Users must see a safety warning each time they open the lid of a small centrifuge. It goes on the flat white deck in front of the rotor, where, from the spin axis, a cone takes up 34 mm of radius and the deck's edge lies 78 mm ahead, and 53 mm to each side at 37 mm ahead. Tube tips pass about 3.5 mm over the deck at 6,000 rpm, and the place gets sample drips and 70% ethanol; 20,000 a year.

The free deck is a crescent, so the warning takes that shape. The inner edge is an arc of 38 mm radius, 4 mm clear of the cone. The outer edge bows forward to 72.5 mm, over 5 mm short of the deck's edge. Its ends lie 49 degrees either side of straight ahead, where the user looks.

Yellow PET film stands out on white and stands ethanol, which paper would not. At 0.2 mm thick the label takes almost nothing from the gap under the tubes. Ethanol can wipe off bare ink, so the warning is printed in black on the yellow film and lies under a clear PET cover film. It says "Keep hands out until rotor stops", in letters 4 mm high that read from the front. The yellow film is 0.1 mm thick and the cover film 0.05 mm, each with 0.025 mm of adhesive, which makes up the 0.2 mm. The print stays 3 mm inside the outline, away from ethanol that creeps in between the films at the edge. Corners are rounded to 0.5 mm so that wiping does not lift a sharp point. A steel-rule die cuts the curved outline from the printed and covered self-adhesive sheet in one stroke.

CAD program (build123d, mm):

```python
"""Label."""

from build123d import *

label_angle, label_radii, label_nose, label_t = 49, (38, 62), -72.5, 0.2

inner, outer = ([Vector(-r, 0).rotate(Axis.Z, s * label_angle) for s in (1, -1)] for r in label_radii)
with BuildPart() as label:
    with BuildSketch():
        with BuildLine():
            ThreePointArc(inner[0], (-label_radii[0], 0), inner[1])
            ThreePointArc(outer[0], (label_nose, 0), outer[1])
            Line(inner[0], outer[0])
            Line(inner[1], outer[1])
        make_face()
        fillet(vertices(), 0.5)
    extrude(amount=label_t, dir=(0, 0, 1))  # printed yellow film, clear cover film and the adhesive under each

result = label.part
```
